Wanted: the shaft of a small brushed motor, 5,000 rpm, 20 mN m rated and 130 mN m at stall. All positions are from its front end.

- Pinion, bore 3.145 mm: 0 to 4.3
- Front bronze bush, bore 3.20 mm: 6 to 10.5
- Steel core, bore 3.25 mm: 17 to 39. It must not slip.
- Plastic sleeves, bore 3.1 mm: 11.2 to 17 and 39 to 44.8
- Commutator, bore 3.20 mm, glued: 44.8 to 57.3
- Rear bronze bush, bore 3.20 mm: 58 to 62.5

The rear boss ends at 63.5 and has a 4.5 mm hole. The pinion goes on last, with up to 1.7 kN, while an anvil holds the shaft's rear end through that hole. The bushes are oil-filled and must last 500 hours. Yearly need is 50,000.

One plain diameter of 3.17 mm serves nearly every seat. It runs with 0.03 mm of play in the bushes, leaves a glue gap in the commutator, and is 0.025 mm over the pinion's bore.

Only the core needs more. There the shaft is knurled to 3.30 mm, 0.05 mm over the core's bore, with a 0.5 mm lead-in at each end. Raising a knurl on plain wire costs less than turning a larger seat.

The wire is 420 stainless, cut, pointed and knurled, then hardened to 50 HRC. Both ends are ground afterwards, because they are the running surfaces in the bronze.

The length is 64.3 mm, so the rear end stands 0.8 mm out of the boss and can rest on the anvil. Pressing the pinion on squeezes the shaft with 1,700 / 7.9 = 215 MPa, which hardened steel bears easily. Both ends have 0.3 mm chamfers.

The part in FreeCAD (millimetres):

```python
"""Rotor shaft, from its front end at z = 0 to the rear.

Names that end in _AT count from the mounting face of the gearbox ahead of the motor.
The gearbox's sizes serve only to find the shaft's length and the core's place on it.
"""

import FreeCAD as App
import Part
from FreeCAD import Vector

HOUSING_L = 25
PILOT_H = 1.6
LEAD_IN = 0.3
BUSH_L = 8
SHIM_T = 0.3
END_FLOAT = 0.1
NARROW_FACE, WIDE_FACE = 2, 3  # widths of the gearbox's planet gears
SIDE_PLAY = 0.1  # the gearbox's sun gears are this much longer than its planet gears
STAGE_GAP = 0.05  # at each sun gear's end
CARRIER_T = 1.5
OUTPUT_CARRIER_T = 2.5
CARRIER_HUB_L = 1
SHORT_PIN_L, LONG_PIN_L = CARRIER_T + NARROW_FACE, OUTPUT_CARRIER_T + WIDE_FACE
ADAPTER_T = 3
ROTOR_SHAFT_D, KNURL_D, KNURL_LEAD = 3.17, 3.3, 0.5
ROTOR_END_AT = 82.8
LAMINATIONS = 44
LAMINATION_T = 0.5
STACK_Z = 7.5
STACK_L = LAMINATIONS * LAMINATION_T
BUSH_END_AT = BUSH_L - PILOT_H
SEAT_AT = BUSH_END_AT + SHIM_T + END_FLOAT
CARRIER_3_AT = SEAT_AT + CARRIER_HUB_L
CARRIER_2_AT = CARRIER_3_AT + LONG_PIN_L + SIDE_PLAY + STAGE_GAP
CARRIER_1_AT = CARRIER_2_AT + SHORT_PIN_L + SIDE_PLAY + STAGE_GAP
PINION_AT = CARRIER_1_AT + CARRIER_T - SIDE_PLAY
CAN_AT = HOUSING_L + ADAPTER_T
STACK_AT = CAN_AT + STACK_Z
ROTOR_SHAFT_L = ROTOR_END_AT - PINION_AT

r, start = ROTOR_SHAFT_D / 2, STACK_AT - PINION_AT
end = start + STACK_L
corners = [(0, 0), (r - LEAD_IN, 0), (r, LEAD_IN), (r, start), (KNURL_D / 2, start + KNURL_LEAD), (KNURL_D / 2, end - KNURL_LEAD), (r, end),
           (r, ROTOR_SHAFT_L - LEAD_IN), (r - LEAD_IN, ROTOR_SHAFT_L), (0, ROTOR_SHAFT_L)]
outline = Part.makePolygon([Vector(x, 0, z) for x, z in corners + corners[:1]])
shaft = Part.Face(outline).revolve(Vector(0, 0, 0), Vector(0, 0, 1), 360)

result = shaft
Part.show(result)
```
